Four wall screws pass through the back of an IP44 outlet box, close to live wiring. Each screw head lies at the bottom of a round plastic cup. Design the piece that closes the cup, so that water from the wall stays out and the head is insulated.

Datum: the cup's rim. The bore is 10 mm there, narrows by 0.6° a side and is 7 mm deep. The rim is 13.3 mm across outside. The screw head fills the lowest 3.5 mm.

A fitter takes the piece out with bare fingers to mount the box, and then puts it back. It carries no other load. We need 120,000 a year.

A soft bung seals a moulded bore without any thread or clip, so I mould it in EPDM, which also insulates. Its plug is 10.3 mm across and follows the cup's 0.6° taper. That keeps 0.3 mm of interference over most of the 3.5 mm that it enters, just above the screw head. A 0.6 mm chamfer starts it in the bore.

The plug is hollow, 6.6 mm across and 3 mm deep, so its wall can give as it goes in. A flange of 13 mm, 1.5 mm thick, lands on the cup's rim and sets the depth.

Fingers need something to hold inside a deep box, so a flat tab 10 mm wide, 2.5 mm thick and 10 mm high stands on the flange. All of it draws straight from a two-part mould.

The part in build123d (millimetres):

```python
"""Screw cap."""

from math import radians, tan
from build123d import *

DRAFT = 1
FINE = 0.6
CUT = Mode.SUBTRACT
CUP_D = 10


def level(z):
    return Plane.XY.offset(z)


def peg(d, start, end, draft=DRAFT, mode=Mode.ADD):
    """A round boss or hole along z at the current locations: d across at start, drafted toward end."""
    length = abs(end - start)
    root = Plane((0, 0, start), z_dir=(0, 0, end - start))
    tip = d / 2 - length * tan(radians(draft))
    add(Solid.make_cone(d / 2, tip, length, root) if draft else Solid.make_cylinder(d / 2, length, root), mode=mode)


def drafted(amount, draft=DRAFT, mode=Mode.ADD):
    """Extrudes the last sketch along z and drafts its sides."""
    pull = Axis((0, 0, 0), (0, 0, amount))
    solids = []
    for prism in extrude(amount=abs(amount), dir=pull.direction, mode=Mode.PRIVATE).solids():
        root, *sides, _ = prism.faces().sort_by(pull)
        solids.append(prism.draft(sides, Plane(root.center(), z_dir=pull.direction), draft))
    add(solids, mode=mode)


def edges_at(part, z):
    return [e for e in part.edges() if all(abs((e @ t).Z - z) < 0.001 for t in (0, 0.5, 1))]


with BuildPart() as cap:
    peg(CUP_D + 3, 0, 1.5)
    peg(CUP_D + 0.3, 0, -3.5, FINE)
    chamfer(edges_at(cap, -3.5), 0.6)
    peg(CUP_D - 3.4, -3.5, -0.5, mode=CUT)
    with BuildSketch(level(1.5)):  # pull tab
        SlotOverall(CUP_D, 2.5)
    drafted(10)

result = cap.part
```
